The rear half of a round wrist housing on an eating arm. It closes the wrist against water and food, and holds the front cap on.

Positions are along the arm from the wrist's centre, negative toward the shoulder.
- Tube: 20 mm, polished, ending at -29.
- Inner frame: 30 mm across, its rear face at -29. It must be gripped between this part and the cap.
- Cap: internal thread M38 x 1, mouth at -17.7, 44.4 mm outside there.
- O-rings: 41 x 3 at the seam with the cap, centred at -19, and 20 x 1.5 on the tube.
- A sliding fork inside reaches 16 mm out from the axis, as far back as -13.
- Loads: hand tightening and wiping. The frame carries the spoon.
- Visible, touched, cleaned daily; no crevices.
- 250 a year.

This is a round piece with a thread and two ring seats, so I turn it from white acetal as a union nut. A shoulder at -29 pulls the frame forward against the cap. The neck's face behind the thread stops 0.2 mm short of the cap's mouth, so the thread's pull goes into the frame.

The thread runs from -16.3 to -10, over a bore of 33 mm that clears the fork by 0.5 mm.

The seam ring sits on a 41.2 mm seat between a lip at -20.3 and the cap. That leaves 2.6 mm for a 3 mm cord, a squeeze of 13%. A 15° lead-in, 1 mm long, lets the ring slide on without being cut.

On the tube, a groove 22.5 mm across and 2 mm wide squeezes the 1.5 mm ring by 17%. The bore clears the tube by 0.1 mm all round.

The groove's centre lies at -48, close to the rear end, for the sake of "no crevices". Further in, at -37.2, it would leave a gap 0.1 mm wide and 11.8 mm deep behind it, which takes in water and food that no cloth reaches. Now only a 1 mm lip stands behind the groove, and a 0.7 mm chamfer in its bore opens the gap for wiping, all but the last 0.3 mm before the groove. From -50 to the foot of the flare the outside is 25 mm, which leaves a wall of 1.25 mm round the groove.

Outside, the neck flares from 25 to 42 mm and ends in a rounded rim of 44.4 mm, which matches the cap at the seam.

CAD program (CadQuery, mm):

```python
"""Wrist neck. Screws into the cap as a union nut, and clamps the frame between the two. The wrist ring is stretched onto its seat over a polished lead-in."""

import math
import cadquery as cq

LEAD = 0.5  # lead-in of bores, spigots and shaft ends
RING_LEAD_ANGLE = 15  # where an O-ring slides on, ISO 3601-2
TUBE_D = 20
TUBE_END = -29
NECK_END = -50
WRIST_RING_AT = -19
WRIST_RING_BORE = 41
WRIST_RING_ROOM = 2.6
NECK_LIP, CAP_MOUTH, WRIST_SEAM_R = WRIST_RING_AT - WRIST_RING_ROOM / 2, WRIST_RING_AT + WRIST_RING_ROOM / 2, 22.2
CAP_THREAD = (38, 1)
CAP_THREAD_END = -10
NECK_FACE = CAP_MOUTH - 0.2
NECK_RELIEF = 1.6
NECK_LEAD = 1
NECK_CREASE, NECK_RIM = (12.5, -38.5), (21, 1.8)
FRAME_D = 30
FRAME_FLOOR = -26
TUBE_RING_AT = -48  # close to the rear end, so that no deep gap lies behind the ring
TUBE_RING_GROOVE = (22.5, 2)


def profile(path):
    """A closed sketch through points. ((via), (end)) is an arc; a third number rounds that corner or, if negative, chamfers it."""
    outline = cq.Workplane("XY").moveTo(*path[0][:2])
    for step in path[1:]:
        if isinstance(step[0], tuple):
            outline = outline.threePointArc(*step)
        else:
            outline = outline.lineTo(*step[:2])
    sketch = cq.Sketch().face(outline.close().val())
    for x, y, size in (step for step in path if len(step) == 3):
        corner = sketch.reset().vertices(cq.selectors.NearestToPointSelector((x, y, 0)))
        sketch = corner.fillet(size) if size > 0 else corner.chamfer(-size)
    return sketch.reset()


def ring_lead(radius, length):
    """The radius at the small end of an O-ring's lead-in."""
    return radius - length * math.tan(math.radians(RING_LEAD_ANGLE))


TUBE_RING_SIDES = [TUBE_RING_AT + side * TUBE_RING_GROOVE[1] / 2 for side in (-1, 1)]

bore, seat, thread = TUBE_D / 2 + 0.1, WRIST_RING_BORE / 2 + 0.1, CAP_THREAD[0] / 2
lip, rim, face, gland, (low, high) = NECK_LIP, NECK_LIP - NECK_RIM[1], NECK_FACE, TUBE_RING_GROOVE[0] / 2, TUBE_RING_SIDES
section = profile([(bore, NECK_END, -0.7), (NECK_CREASE[0], NECK_END, -0.3), (*NECK_CREASE, 3), ((17.9, -29), (NECK_RIM[0], rim)), (WRIST_SEAM_R, rim, 0.6),
                   (WRIST_SEAM_R, lip), (seat, lip), (seat, face - NECK_LEAD), (ring_lead(seat, NECK_LEAD), face),
                   (thread - 0.7, face), (thread - 0.7, face + NECK_RELIEF), (thread, face + NECK_RELIEF), (thread, CAP_THREAD_END, -LEAD), (16.5, CAP_THREAD_END, -LEAD),
                   (16.5, -22), (FRAME_D / 2 + 0.15, FRAME_FLOOR), (FRAME_D / 2 + 0.15, TUBE_END), (bore, TUBE_END, -LEAD),
                   (bore, high), (gland, high), (gland, low), (bore, low)])
neck = cq.Workplane("XZ").placeSketch(section).revolve(360, (0, 0, 0), (0, 1, 0))

result = neck
```
